Owners set a mower's cutting height with this knob, at seven settings 55° apart. All heights are from the console's top face. The knob sits on an upright steel spindle with a 5.5 mm square from 2 to 11 mm, tapped M3 at its end.

A sprung 5 mm ball at 17.5 mm radius, its centre 1.1 mm below the face, presses up with 9 N; the load on the spindle is 0.09 N m, and the knob must hold against it. A lug on the console, 2.8 mm high, at 19.7 to 22.7 mm radius and 24° long, a quarter turn from the ball, is there to end the turn after 330°. Scale marks start at 27.5 mm radius, and a hatch closes 21 mm above the console. Damp and dusty; 100,000 a year.

The knob is its own detent, so it is moulded in acetal, which slides well on a steel ball.

A ring under the dial runs over the ball and has seven V-notches, 55° apart. With 45° flanks, 9 N at 17.5 mm hold 0.16 N m before friction, well above the 0.09 N m load. A rib 6° wide meets the console's lug: 360 − 24 − 6 leaves the 330° of turn.

The dial is 52 mm across, just inside the scale, and clears the console by 0.6 mm. A grip bar 46 mm long stands up to 14 mm, so a finger at each end needs about (0.16 + 0.09) / 0.046 = 5.4 N, before friction. An arrow sunk into it points at the scale.

Walls are 2.2 mm. The hub takes 8.5 mm of the square, with 0.2 mm of play and a slight draft, and an M3 screw from above clamps it to the spindle's end.

The model, in build123d:

```python
"""Height knob, about the spindle's axis. The console's top face, from which the brief counts, lies at z = 192."""

import math
from build123d import *

DRAFT, PIN_DRAFT = 1, 0.6
CONSOLE_Z = 192
CUT_RANGE = (20, 50)
SPINDLE_TOP = 203
SQUARE, SQUARE_Z, KNOB_FOOT, KNOB_THREAD = 5.5, 194, 192.6, (3, 6.5)
CUT_STEP, STEP_TURN = 5, 55  # a notch of the knob: millimetres, degrees
KNOB_TURNS = {z: (sum(CUT_RANGE) / 2 - z) * STEP_TURN / CUT_STEP for z in range(CUT_RANGE[0], CUT_RANGE[1] + 1, CUT_STEP)}  # the pointer's way at each cutting height
DETENT_R = 17.5
BALL_D = 5
BALL_Z = CONSOLE_Z - 1.1
KNOB_D, KNOB_TOP, KNOB_RIB = 52, 206, 3  # the rib that ends its turn: half its angle


def inset(corners, by):
    """The outline (u, v, radius) moved inward."""
    points = [Vector(*c[:2]) for c in corners]
    hand = math.copysign(1, sum(a.cross(b).Z for a, b in zip(points, points[1:] + points[:1])))
    moved = []
    for k, (p, corner) in enumerate(zip(points, corners)):
        a, b = (p - points[k - 1]).normalized(), (points[(k + 1) % len(points)] - p).normalized()
        q = p + Vector(-a.Y - b.Y, a.X + b.X) * (hand * by / (1 + a.dot(b)))
        moved.append((q.X, q.Y, *(max(r - by * hand * math.copysign(1, a.cross(b).Z), 0.4) for r in corner[2:] if r)))
    return moved


def outline(corners, level=0, plane=Plane.XY):
    """A closed wire through corners (u, v) or (u, v, radius)."""
    points, turns = [Vector(*c[:2], level) for c in corners], []
    for k, (p, corner) in enumerate(zip(points, corners)):
        a, b = (points[k - 1] - p).normalized(), (points[(k + 1) % len(points)] - p).normalized()
        r, half = sum(corner[2:]), math.radians(a.get_angle(b)) / 2
        turns.append([p + a * (r / math.tan(half)), p + (a + b).normalized() * (r / math.sin(half) - r), p + b * (r / math.tan(half))] if r else [p])
    edges = []
    for turn, following in zip(turns, turns[1:] + turns[:1]):
        turn = [plane.from_local_coords(p) for p in turn]
        edges += [Edge.make_three_point_arc(*turn)] if len(turn) == 3 else []
        edges.append(Edge.make_line(turn[-1], plane.from_local_coords(following[0])))
    return Wire(edges)


def oblong(u0, u1, v0, v1, r=0):
    return [(u0, v0, r), (u1, v0, r), (u1, v1, r), (u0, v1, r)]


def prism(corners, start, end, draft=0, plane=Plane.XY):
    """The outline drawn out from start to end; it narrows toward the end by the draft."""
    if not draft:
        return Solid.extrude(Face(outline(corners, start, plane)), plane.z_dir * (end - start))
    return Solid.make_loft([outline(corners, start, plane), outline(inset(corners, abs(end - start) * math.tan(math.radians(draft))), end, plane)], True)


def pin(u, v, start, end, d, draft=0, plane=Plane.XY):
    """A boss or hole of diameter d at its start; it narrows toward the end by the draft."""
    foot = Plane(plane.from_local_coords((u, v, start)), plane.x_dir, plane.z_dir * math.copysign(1, end - start))
    long = abs(end - start)
    return Solid.make_cone(d / 2, d / 2 - long * math.tan(math.radians(draft)), long, foot) if draft else Solid.make_cylinder(d / 2, long, foot)


def turned(profile, x=0, y=0, turn=0):
    """A profile (radius, height) revolved about an upright axis."""
    return Solid.revolve(Face(outline(profile, 0, Plane.XZ)), 360, Axis.Z).moved(Location((x, y, 0), turn))


def sector(inner, outer, low, high, middle, half):
    """A short length of a ring, from half degrees before its middle to half degrees after."""
    return Solid.revolve(Face(outline(oblong(inner, outer, low, high), 0, Plane.XZ)), 2 * half, Axis.Z).rotate(Axis.Z, middle - half)


def knob_form(t=0):
    foot = KNOB_FOOT - t
    dial = turned([(0, foot), (KNOB_D / 2 - t, foot), (KNOB_D / 2 - 0.4 - t, CONSOLE_Z + 6 - t, 2.6 - t), (0, CONSOLE_Z + 6 - t)])
    return dial + prism(inset(oblong(3 - KNOB_D / 2, KNOB_D / 2 - 3, -8.5, 8.5, 6), t), CONSOLE_Z + 2, KNOB_TOP - t, 3)


half = SQUARE / 2 + 0.1
with BuildPart() as knob:
    add(knob_form())
    add(knob_form(2.2), mode=Mode.SUBTRACT)
    add(pin(0, 0, KNOB_TOP - 1, SQUARE_Z + 0.5, 12.4, DRAFT))
    add([prism(oblong(-half, half, -half, half), SPINDLE_TOP, SQUARE_Z, -PIN_DRAFT), pin(0, 0, SPINDLE_TOP - 1, KNOB_TOP, KNOB_THREAD[0] + 0.3)], mode=Mode.SUBTRACT)
    add(prism([(12, -3.5), (21, 0), (12, 3.5)], KNOB_TOP - 0.4, KNOB_TOP + 1), mode=Mode.SUBTRACT)  # the pointer
    # The ball's track, with a notch for each height, and the rib that meets the console's stop
    add(turned([(DETENT_R - 1.1, KNOB_FOOT), (DETENT_R + 1.1, KNOB_FOOT), (DETENT_R + 1.25, KNOB_TOP), (DETENT_R - 1.25, KNOB_TOP)]) & knob_form(1.1))
    add(sector(DETENT_R, KNOB_D / 2 - 1.5, KNOB_FOOT, CONSOLE_Z + 4.5, 270, KNOB_RIB))
    apex = BALL_Z + BALL_D / math.sqrt(2)
    add([prism([(-3, apex - 3), (3, apex - 3), (0, apex)], DETENT_R - 2, DETENT_R + 2, 0, Plane.YZ).rotate(Axis.Z, 180 - turn) for turn in KNOB_TURNS.values()], mode=Mode.SUBTRACT)

result = knob.part
```
